In a small flying toy, a 4.7 g pouch cell has to be held down on a circuit board through spins and falls, without anything hard pressing on it. The cell is 23 x 16 mm with its long edges rounded by 2 mm, and lies centred over the joint, 0.5 mm above the board's bare face; measured from the cell's centre, the board's nearest cut-outs begin 11.6 mm along and 7.1 mm across. Allow for 500 g of shock, or 23 N pulling the cell off the board, and for 200,000 toys a year.

Double-sided foam tape fills the 0.5 mm gap and holds the cell in one step, with no clip or strap to press on the pouch. Foam also spreads the load over the pouch's soft skin.

The long edges are rounded by 2 mm, so only 16 − 4 = 12 mm of the underside is flat, and the pad is 12 mm wide. At 21 mm long it stops 1 mm short of each end of the cell. Its edges lie 10.5 and 6 mm from the centre, so they stay clear of the cut-outs at 11.6 and 7.1 mm.

With 3 mm corner radii the area is about 244 mm². The 23 N pull then gives 0.09 MPa, to be confirmed on the chosen tape. A steel-rule die blanks the pads from a strip.

CAD program (build123d, mm):

```python
"""Cell pad."""

import functools
from build123d import *

PAD_L, PAD_W, PAD_T, PAD_CORNER = 21, 12, 0.5, 3


@functools.cache
def make_cell_pad():
    with BuildPart() as pad:
        with BuildSketch():
            RectangleRounded(PAD_L, PAD_W, PAD_CORNER)
        extrude(amount=PAD_T)
    return pad.part


result = make_cell_pad()
```
